This part closes the lower end of a hand-operated ball valve and joins it to an air tank. Heights are from the ball's centre, along the flow.

- Above: the valve body has an M53 x 1 internal thread from -26 to -15.5 mm, and its end face at -26 is 57 mm across.
- Inside: a seat ring 40.9 mm across faces the ball, with its front at -16 and its back at -20.35. An O-ring 41 mm across lies behind it and needs a floor at -20.5.
- Below: the tank's pipe has a male R 1 1/2 taper thread, whose tip ends up at -24. The tank's skin is at -69.
- The air passage is 32 mm.

Both threads are tightened hard with spanners. Pressure is 1.0 MPa; allow for 1.5. Conditions are wet. Make 4,000 a year.

Two threads and a seat pocket have to share a short length, so the cap nests them. The pipe socket comes up from below to -22.5 mm, and the 41 mm seat pocket goes down to -20.5. The 2 mm web between them carries the 32 mm bore.

The M53 thread surrounds the socket's end. The thinnest wall is 1.75 mm, between the relief grooves of the two threads; at 1.5 MPa its hoop stress is 1.5 x 24 / 1.75, about 21 MPa. A 57 mm shoulder meets the body metal to metal, so tightening doesn't change the seat's position.

I choose brass CW617N, which resists the wet and forges well. It is forged upright with the socket sunk in, then turned from both sides. The spanner octagon is 54 mm over flats and 11 mm high, with 3 degrees of draft to leave the die. A 0.6 mm chamfer leads the seat into its pocket.

The model, in CadQuery:

```python
"""Valve cap."""

import math

import cadquery as cq

PIPE = 47.8
PIPE_LEAD = 1.5
EDGE = 0.5  # broken edges
DRAFT = 3  # forged walls
FINE_RELIEF = 1.6
FINE_DEPTH = 0.75
BORE = 32
POCKET_D = 41
POCKET_TOP = 17.5
POCKET_FLOOR = 20.5
LEAD_IN = 0.6  # chamfer that guides the seat into its pocket
VALVE_SEAM = -26
VALVE_BOTTOM = -38
BODY_D = 57
OCTAGON, OCTAGON_H, CORNER_D, END_FACE_D = 54, 11, 58, 52
SOCKET_DEPTH, SOCKET_RELIEF, SOCKET_RELIEF_D = 15.5, 2.5, 48
CAP_THREAD = 53


def turned(*points):
    """A round piece, from (diameter, height) points."""
    return (
        cq.Workplane("XZ")
        .polyline([(d / 2, z) for d, z in points])
        .close()
        .revolve(360, (0, 0, 0), (0, 1, 0))
    )


def pipe_socket(face, way):
    """An Rp1 1/2 socket with its relief groove; way is the direction into the piece."""
    groove, floor = face + way * (SOCKET_DEPTH - SOCKET_RELIEF), face + way * SOCKET_DEPTH
    return turned((0, face), (PIPE, face), (PIPE, groove), (SOCKET_RELIEF_D, groove), (SOCKET_RELIEF_D, floor), (0, floor))


def seat_pocket(way):
    """From its chamfered mouth to its floor, as (diameter, height); way is the direction from the ball."""
    return [(POCKET_D + 2 * LEAD_IN, way * POCKET_TOP), (POCKET_D, way * (POCKET_TOP + LEAD_IN)), (POCKET_D, way * POCKET_FLOOR)]


def cap_octagon():
    return (
        cq.Workplane("YX", origin=(0, 0, VALVE_BOTTOM + OCTAGON_H))
        .polygon(8, OCTAGON / math.cos(math.pi / 8))
        .extrude(OCTAGON_H, taper=DRAFT)
    )


flange, groove, root = VALVE_BOTTOM + OCTAGON_H, VALVE_SEAM + FINE_RELIEF, CAP_THREAD - 2 * FINE_DEPTH
result = (
    cap_octagon()
    .cut(turned((END_FACE_D, VALVE_BOTTOM), (CORNER_D, VALVE_BOTTOM + PIPE_LEAD), (CORNER_D, VALVE_BOTTOM)))
    .cut(turned((BODY_D, flange), (BODY_D, flange - EDGE), (CORNER_D + 1, flange - PIPE_LEAD), (CORNER_D + 1, flange)))
    .union(turned((0, flange), (BODY_D, flange), (BODY_D, VALVE_SEAM), (root, VALVE_SEAM), (root, groove),
                  (CAP_THREAD, groove), (CAP_THREAD, -POCKET_TOP - FINE_DEPTH), (root, -POCKET_TOP),
                  *seat_pocket(-1), (0, -POCKET_FLOOR)))
    .cut(pipe_socket(VALVE_BOTTOM, 1))
    .cut(cq.Workplane("XY").circle(BORE / 2).extrude(VALVE_BOTTOM))
)
```
